- Needed: 500,000 a year, from moulds without side slides.
- Purpose: carry a steel nut into a solar rail, hold it up against the lips with no hand on it, and keep it from turning back.
- Datum: the bolt's axis and the nut's underside, z = 0; x across the rail in service, y along it.
- Nut: 34 (x) by 17.5, top at z = 3.5. Collar 13 diameter to z = 11. Gussets 4 wide on ±x, up to z = 8. Lugs on ±y, 2.5 wide, tips 10 from the axis, undersides at z = 2, ramped above.
- Rail: slot 24 wide; lip tops at z = 11.9; recess above them 30.5 wide and 2 deep. Frames rest on the rail's top beyond y = ±8.5.
- Use: lowered with y across the rail, pressed with at most 20 N, turned 90 degrees.
- Spring on top: 10.2 inside, 11.8 outside, up to 12 N. An M8 bolt passes through.
- Sunlight, -40 to 85 °C.

One part has to be both spring and latch, so it is a 1 mm sheet moulded in black, toughened PA6. Tabs 50 mm over their ends lie across the rail during entry and bend up under the push. Turned, they lie in the slot, and the arch keeps them below the frames.

Wings 30 mm long then drop into the 30.5 mm recess and block the way back. Under them, four rounded pads reach down to z = 10.9, so the lips push them up 1 mm and the nut is drawn up.

Two legs turn inside a 22 mm circle. Each has a sill that snaps 0.8 mm under a lug. The window above it is open at the top and tapers 3 degrees, so the mould needs no slide. Slits with round ends let the sheet flex without opening the legs.

A notched hub fits round the collar and over the gussets, and a 9.8 mm spigot centres the spring. Strain in the cold is to be tested.

The part in FreeCAD (millimetres):

```python
"""Retainer."""

import math

import FreeCAD as App
import Part
from FreeCAD import Vector

BOLT_HOLE = 8.4  # ISO 273 fine, for the M8 bolt
RAIL_SLOT, LIP_T = 24, 8
NUT_T = 3.5
RING_H = 0.4
COLLAR_D, COLLAR_TOP = 13, 11
LUG_Z = 2
WALL, ARCH_TOP, ARCH_R = 1, 13.5, 90
TAB_L, TAB_W, WING_L, WING_W, CORNER_R = 50, 20.5, 30, 28, 1.5
SLIT_R, SLIT_W, SLIT_FROM = 10, 1, 33
SLIT_END = 2.4  # a round relief at each end of the slits
SLOT_W, SLOT_Y, SLOT_T, POST = 4.4, 10, 2.8, 1.5
BEVEL = 0.5  # under the rim, so that the wings ride up over the rail's edges
PAD_CIRCLE, PAD_ANGLE, PAD_R, PAD_W = 14, 20, 2.5, 0.8
PRELOAD = 1  # the rail's lips push the pads up so far
SPIGOT_D, SPIGOT_H = 9.8, 0.8
HUB_WALL, HUB_CHAMFER, HUB_DRAFT = 0.9, 0.45, 0.5
KEY_W, KEY_TOP, KEY_R = 6.4, 11.6, 2.8  # the hub's notches
SILL_H, SILL_PLAY, LEG_PLAY = 1.8, 0.1, 1
ROOT_FILLET, PLAY, DRAFT, SHUT_OFF = 0.5, 0.25, 1, 3
SILL_Z = LUG_Z - SILL_PLAY
PAD_Z = NUT_T + RING_H + LIP_T - PRELOAD
ORIGIN = Vector(0, 0, 0)
X, Y, Z = Vector(1, 0, 0), Vector(0, 1, 0), Vector(0, 0, 1)


def edges_along(shape, axis):
    """The shape's straight edges parallel to an axis."""
    return [e for e in shape.Edges if isinstance(e.Curve, Part.Line) and abs(e.Curve.Direction.dot(axis)) > 0.9999]


def polar(radius, angle):
    """A point in the XY plane."""
    return Vector(radius * math.cos(math.radians(angle)), radius * math.sin(math.radians(angle)), 0)


def rounded_block(length, width):
    """A centred block with rounded upright edges, high enough for the arched sheet."""
    block = Part.makeBox(length, width, ARCH_TOP + WALL, Vector(-length / 2, -width / 2, 0))
    return block.makeFillet(CORNER_R, edges_along(block, Z))


def under_arch(drop=0):
    """All that lies under the retainer's arched top, or under a face so much below it."""
    radius = ARCH_R - drop
    centre = ARCH_TOP - ARCH_R
    side = centre + math.sqrt(radius**2 - TAB_L**2)
    left, right = Vector(-TAB_L, -TAB_L, side), Vector(-TAB_L, TAB_L, side)
    arch = Part.Arc(left, Vector(-TAB_L, 0, centre + radius), right).toShape()
    walls = Part.makePolygon([right, Vector(-TAB_L, TAB_L, -TAB_L), Vector(-TAB_L, -TAB_L, -TAB_L), left])
    return Part.Face(Part.Wire([arch] + walls.Edges)).extrude(Vector(2 * TAB_L, 0, 0))


def leg_wedge(width, bottom):
    """A leg, or the window in it, tapering from the height of the arch's crown down to bottom."""
    height = ARCH_TOP - bottom
    lean = height * math.tan(math.radians(SHUT_OFF))
    x, z = width / 2, SLOT_T / 2
    wedge = Part.makeWedge(-x, 0, -z, lean - z, lean - x, x, height, z, z - lean, x - lean)
    wedge.Placement = App.Placement(Vector(0, SLOT_Y, ARCH_TOP), App.Rotation(X, -90))
    return wedge


def legs():
    """Both legs, rounded outside to turn freely in the rail's slot."""
    radius = RAIL_SLOT / 2 - LEG_PLAY
    cone = Part.makeCone(radius - ARCH_TOP * math.tan(math.radians(DRAFT)), radius, ARCH_TOP)
    leg = leg_wedge(SLOT_W + 2 * POST, SILL_Z - SILL_H).common(cone)
    return [leg, leg.rotated(ORIGIN, Z, 180)]


def hub():
    """A sleeve round the nut's collar. Two tall notches key on the gussets and leave the wings free to bend."""
    bore = COLLAR_D / 2 + PLAY
    slope = math.tan(math.radians(HUB_DRAFT))
    lean = (ARCH_TOP - NUT_T) * slope
    wall = [
        Vector(bore + HUB_CHAMFER, 0, NUT_T),
        Vector(bore + HUB_WALL, 0, NUT_T),
        Vector(bore + HUB_WALL + lean, 0, ARCH_TOP),
        Vector(bore - lean, 0, ARCH_TOP),
        Vector(bore - HUB_CHAMFER * slope, 0, NUT_T + HUB_CHAMFER),
    ]
    sleeve = Part.Face(Part.makePolygon(wall + wall[:1])).revolve(ORIGIN, Z, 360)

    low = KEY_W / 2
    high = low - (KEY_TOP - NUT_T) * math.tan(math.radians(DRAFT))
    outline = [
        Vector(-COLLAR_D, -low, NUT_T),
        Vector(-COLLAR_D, low, NUT_T),
        Vector(-COLLAR_D, high, KEY_TOP),
        Vector(-COLLAR_D, -high, KEY_TOP),
    ]
    notch = Part.Face(Part.makePolygon(outline + outline[:1])).extrude(Vector(2 * COLLAR_D, 0, 0))
    notch = notch.makeFillet(KEY_R, [e for e in edges_along(notch, X) if e.CenterOfMass.z > KEY_TOP - 0.1])
    return sleeve.cut(notch)


def slits():
    """Two slits part the tabs from the legs, so the catches stay shut as the sheet flexes. Round ends spread the strain."""
    height = ARCH_TOP + WALL
    half = SLIT_W / 2
    slit_x = SLOT_W / 2 + POST + half
    inner, outer = SLIT_R - half, SLIT_R + half
    bend = math.degrees(math.acos(slit_x / SLIT_R))
    outer_bend = math.degrees(math.acos((slit_x + half) / outer))
    jog_start = polar(SLIT_R, bend)
    jog_end = Vector(slit_x, SLOT_Y + SLOT_T / 2, 0)

    # a quarter of the outline, from the relief to the middle of the leg and back
    a = polar(outer, SLIT_FROM)
    b = polar(outer, outer_bend)
    c = jog_end + Vector(half, 0, 0)
    d = jog_end + Vector(0, half, 0)
    e = jog_start - Vector(half, 0, 0)
    f = polar(inner, bend)
    g = polar(inner, SLIT_FROM)
    middle = Part.makePolygon([d, Vector(0, d.y, 0), Vector(0, SLOT_Y, 0), Vector(slit_x - half, SLOT_Y, 0), e])
    outline = [
        Part.Arc(a, polar(outer, (SLIT_FROM + outer_bend) / 2), b).toShape(),
        Part.LineSegment(b, c).toShape(),
        Part.Arc(c, jog_end + polar(half, 45), d).toShape(),
        *middle.Edges,
        Part.Arc(e, jog_start - polar(half, bend / 2), f).toShape(),
        Part.Arc(f, polar(inner, (SLIT_FROM + bend) / 2), g).toShape(),
        Part.LineSegment(g, a).toShape(),
    ]
    quarter = Part.Face(Part.Wire(outline)).extrude(Vector(0, 0, height))
    relief = Part.makeCylinder(SLIT_END / 2, height)
    relief.Placement = App.Placement(polar(SLIT_R, SLIT_FROM), App.Rotation(Z, SLIT_FROM + 90))
    quarter = quarter.fuse(relief)
    slit = quarter.fuse(quarter.mirror(ORIGIN, X)).removeSplitter()
    return [slit, slit.mirror(ORIGIN, Y)]


# the arched sheet: finger tabs along the rail and wings across it
retainer = rounded_block(TAB_W, TAB_L).fuse(rounded_block(WING_L, WING_W)).removeSplitter()
reach = math.hypot(TAB_W, WING_W) / 2 + 0.1
inner_corners = [e for e in edges_along(retainer, Z) if math.hypot(e.CenterOfMass.x, e.CenterOfMass.y) < reach]
retainer = retainer.makeFillet(CORNER_R / 2, inner_corners)
retainer = retainer.cut(under_arch(WALL))
rim = [e for f in retainer.Faces if isinstance(f.Surface, Part.Cylinder) and f.Surface.Radius > TAB_L for e in f.Edges]
retainer = retainer.makeChamfer(BEVEL, rim)
retainer = retainer.cut(slits())

# hub
retainer = retainer.fuse(hub())
hub_roots = [
    e for e in retainer.Edges
    if all(v.Z > KEY_TOP + 0.1 and math.hypot(v.X, v.Y) < SLIT_R - SLIT_W for v in e.Vertexes)
]
retainer = retainer.makeFillet(ROOT_FILLET, hub_roots)

# four rounded pads stand on the lips and draw the nut up; they turn inside the rail's recess
pad = Part.makeCylinder(PAD_R, PAD_W, Vector(PAD_CIRCLE - PAD_W / 2, 0, PAD_Z + PAD_R), X)
pads = [pad.rotated(ORIGIN, Z, angle) for angle in (-PAD_ANGLE, PAD_ANGLE, 180 - PAD_ANGLE, 180 + PAD_ANGLE)]
retainer = retainer.fuse(pads)

# legs, each with a window whose sill snaps under a lug
retainer = retainer.fuse(legs())
window = leg_wedge(SLOT_W, SILL_Z)
retainer = retainer.cut([window, window.rotated(ORIGIN, Z, 180)])
retainer = retainer.common(under_arch())

# round the posts' roots, where the legs bend, and the windows' corners
roots = [
    e for e in edges_along(retainer, X)
    if COLLAR_TOP < e.CenterOfMass.z < ARCH_TOP - WALL
    and COLLAR_D / 2 < abs(e.CenterOfMass.y) < SLOT_Y + PLAY
    and e.Length < 2 * POST
]
corners = [e for e in edges_along(retainer, Y) if abs(e.CenterOfMass.z - SILL_Z) < PLAY]
retainer = retainer.makeFillet(ROOT_FILLET, roots + corners)

# a spigot centres the spring
spigot = Part.makeCylinder(SPIGOT_D / 2, SPIGOT_H + WALL / 2, Vector(0, 0, ARCH_TOP - WALL / 2))
retainer = retainer.fuse(spigot)
retainer = retainer.cut(Part.makeCylinder(BOLT_HOLE / 2, 2 * ARCH_TOP))

result = retainer
Part.show(result)
```
